- Closes the service opening in the underside of a benchtop laboratory machine, so that no finger reaches the belt drive above it.
- The opening is 134 x 233 mm with R10 corners, in a flat 3 mm steel floor. Datum: its centre, x across and y to the rear.
- M4 threads in the floor: (±76, -85.5) and (±76, 54.5).
- Turning parts end 7.5 mm above the floor's underside.
- The bench is 18 mm below the floor; cover and screw heads must stay clear of it.
- It carries only its own weight, and the odd knock when the machine is lifted.
- Indoor air, occasional spills on the bench. Taken off for service with a hand tool.
- 800 a year.

A flat plate under the floor does the job: nothing presses on it, and the turning parts stay 7.5 mm away. A dished cover would gain nothing.

It is 2 mm DC01, laser cut and zinc plated, with no bends and no tool to pay for. It measures 168 x 247, so it laps the opening by 17 at the sides, where the screws are, and by 7 at the ends. The holes lie 8 mm from the long edges.

Four 4.5 mm holes give the M4 screws 0.25 of play each way. Either face may be up, and either end may be in front: the holes lie at (±76, ±54.5), evenly about the plate's middle, so it shuts the opening either way round. With the front pair at the brief's (±76, -85.5), the middle of the four would lie 15.5 in front of the plate's. Put on back to front, the plate would still meet the threads, but sit 31 too far forward and leave a gap of 24 x 134 at the rear, where fingers reach the belt. So the floor's designer is asked to move the two front threads 31 to the rear, to (±76, -54.5); without that the plate doesn't fit the floor. Its underside is 16 mm above the bench, which leaves ample room for button heads. R8 corners spare the hands.

The part in CadQuery (millimetres):

```python
"""Belt cover. y = 0 lies 145.5 in front of the opening's centre; z = 0 is the cover's underside."""

import cadquery as cq

CLEAR = {3: 3.4, 4: 4.5, 5: 5.5, 6: 6.6, 8: 9}
SHEET_T = 2
HATCH_Y, HATCH_W, HATCH_L, HATCH_LAP = 145.5, 134, 233, (17, 7)  # the opening under belt and wheels, and how far its cover laps in x and y
HATCH_SCREWS = [(x, y) for y in (91, 200) for x in (76, -76)]  # evenly about the cover's middle, so that it shuts the opening either way round


cover = (
    cq.Workplane("XY")
    .center(0, HATCH_Y)
    .rect(HATCH_W + 2 * HATCH_LAP[0], HATCH_L + 2 * HATCH_LAP[1])
    .extrude(SHEET_T)
    .edges("|Z")
    .fillet(8)
)
screw_holes = cq.Workplane("XY").pushPoints(HATCH_SCREWS).circle(CLEAR[4] / 2).extrude(SHEET_T)

result = cover.cut(screw_holes)
```
